A stirring paddle has to sit at a set height on a pump's shaft, above the shaft's bearing. This part holds the distance and passes on the clamping force of the nut at the top.

- Shaft: 11.98 mm in diameter, upright.
- Below: the inner ring of a 6001 bearing, whose face runs from 12 to 17 mm in diameter. The outer ring stands still and must not be touched.
- Above: the paddle's flat steel plate, 46 mm over the bearing. The shaft's own step ends 0.5 mm short of it.
- A fixed opening, 23 mm wide at its narrowest, surrounds the lowest 12 mm.
- Clamping force: 10 kN. The paddle has its own drive, so no torque passes.
- It turns at 21 rpm in grease.
- Make 2,000 a year.

This is a plain tube, and its ends matter most: both are faced square, or the nut would bend the shaft. I drill and turn it from free-cutting steel bar and zinc plate it.

The outside is 17 mm. That uses the whole face of the bearing's inner ring without reaching the outer one, and it leaves 3 mm to the fixed opening. The bore is 12.3 mm, so the sleeve slides over the shaft easily. The wall is then 2.35 mm and the section 108 mm², so 10 kN presses it to 93 MPa, well below yield.

At 46 mm the length sets the paddle's height. The shaft's step ends 0.5 mm lower, so the nut always clamps the sleeve and never the step.

The model, in OpenSCAD:

```openscad
// Shaft sleeve.

$fn = 96;

SHAFT_D = 12;
BEARING_Z = 156;
BEARING_H = 8;
PADDLE_Z = 210;
SLEEVE_D = 17;

SLEEVE_L = PADDLE_Z - BEARING_Z - BEARING_H;
SLEEVE_BORE = SHAFT_D + 0.3;

eps = 0.01;

module ring(bore, outside, height) {
    difference() {
        cylinder(d = outside, h = height);
        translate([0, 0, -eps])
            cylinder(d = bore, h = height + 2 * eps);
    }
}

ring(SLEEVE_BORE, SLEEVE_D, SLEEVE_L);
```
